The plunger of a hydraulic valve adjuster stands on a hard disc (datum 0) and holds 700 N on trapped oil at its other end. A 2 mm slot in the disc lets oil in under the plunger's rim, and the oil passes through the plunger to a check valve.

- Cup: bore 8.000 ±0.002 mm, slides over the plunger. Its inner step, 6.6 mm across inside, must stop on the plunger at 11.5 mm.
- Wire ring in the cup: 0.5 mm wire, 7.6 mm inside, centred at 3.6 mm when the cup is fully out. It must stop the plunger there. In fitting, it passes over the disc end squeezed to 7.0 mm inside.
- Check ball: 3.5 mm, seated centre at 11.17 mm.
- Ball cage: springy flange 6.5 mm across and 0.3 mm thick, to be gripped with its face at 10.7 mm.

The gap to the cup sets the leak: 0.006 to 0.010 mm on diameter, with sorting allowed. We can't grind bores under 3 mm. 200,000 a year.

Sliding fit and ball seat both need hard, ground surfaces, so this is 16MnCr5, cold extruded, case hardened and ground. The outside is 7.992 ±0.002 mm; sorted into classes with the cups, it holds the gap. It guides over 7.3 mm of length.

A 5 mm hollow brings the oil to a 3 mm port, the smallest we can grind. The seat is a 45 degree cone, ground with the port, and the ball seals on a 3.23 mm line. At 13.9 MPa the ball presses on it with 114 N.

Towards the disc the outside drops to a 6.9 mm neck, which the squeezed ring passes with 0.05 mm to spare all round. A 45 degree shoulder then meets the ring once it has opened. The neck's wall carries 700 N at about 40 MPa.

At the ball end, a recess 6.4 mm across and 0.8 mm deep grips the cage by 0.1 mm.

The model, in OpenSCAD:

```openscad
/*
Plunger. Hollow, with a port, a 45 degree ball seat, a recess for the cage, and a neck that its ring passes over.

The disc end, the brief's datum 0, is at Z = 18 here, and the ball end at Z = 6.5: a height in the brief is 18 - Z.
*/

$fn = 96;

ROOT_R = 0.8;
BREAK = 0.3;
SOCKET_L = 19;
SMALL_BREAK = 0.2;
TRAVEL = 2;
LEAK = 0.008;
STEP_Z = 4.5;
KEEPER_WIRE = 0.5;
KEEPER_D = 8.1;
KEEPER_Z = 14.4;
DISC_T = 1;
PLUNGER_D = 8;
PLUNGER_NECK = 6.9;
PLUNGER_ID = 5;
PORT_D = 3;
PORT_L = 1.6;
RECESS_D = 6.4;
RECESS_L = 0.8;
SEAT_R = 1.7;
SEAT_ANGLE = 22.5;
PLUNGER_Z = STEP_Z + TRAVEL;
PLUNGER_TOP = SOCKET_L - DISC_T;
CAGE_Z = PLUNGER_Z + RECESS_L;
THROAT_Z = CAGE_Z + (SEAT_R - PORT_D / 2) / tan(SEAT_ANGLE);
LAND_Z = KEEPER_Z + (KEEPER_D - PLUNGER_D) / 2 - KEEPER_WIRE / sqrt(2);  // where the plunger's 45 degree shoulder starts
NECK_Z = LAND_Z + (PLUNGER_D - PLUNGER_NECK) / 2;

// A solid of revolution about Z from (radius, z) corners.
module turned(profile) {
    rotate_extrude() polygon(profile);
}

// seat and port are ground after hardening: the port is as wide as the grinder needs, and the ball is sized to it
r = (PLUNGER_D - LEAK) / 2;
neck = PLUNGER_NECK / 2;
inner = PLUNGER_ID / 2;
port = PORT_D / 2;
recess = RECESS_D / 2;
b = SMALL_BREAK;
floor = CAGE_Z + PORT_L;

// fillet at the root of the bore, from the wall down to the floor
root = [for (i = [0 : 24]) let (a = -90 * i / 24)
    [inner - ROOT_R + ROOT_R * cos(a), floor + ROOT_R + ROOT_R * sin(a)]];

module plunger() {
    turned(concat(
        [[SEAT_R, CAGE_Z], [recess, CAGE_Z], [recess, PLUNGER_Z + BREAK], [recess + b / 2, PLUNGER_Z], [r - b, PLUNGER_Z],
         [r, PLUNGER_Z + BREAK], [r, LAND_Z], [neck, NECK_Z], [neck, PLUNGER_TOP - b], [neck - b, PLUNGER_TOP],
         [inner, PLUNGER_TOP]],
        root,
        [[port, floor], [port, THROAT_Z]]
    ));
}

plunger();
```
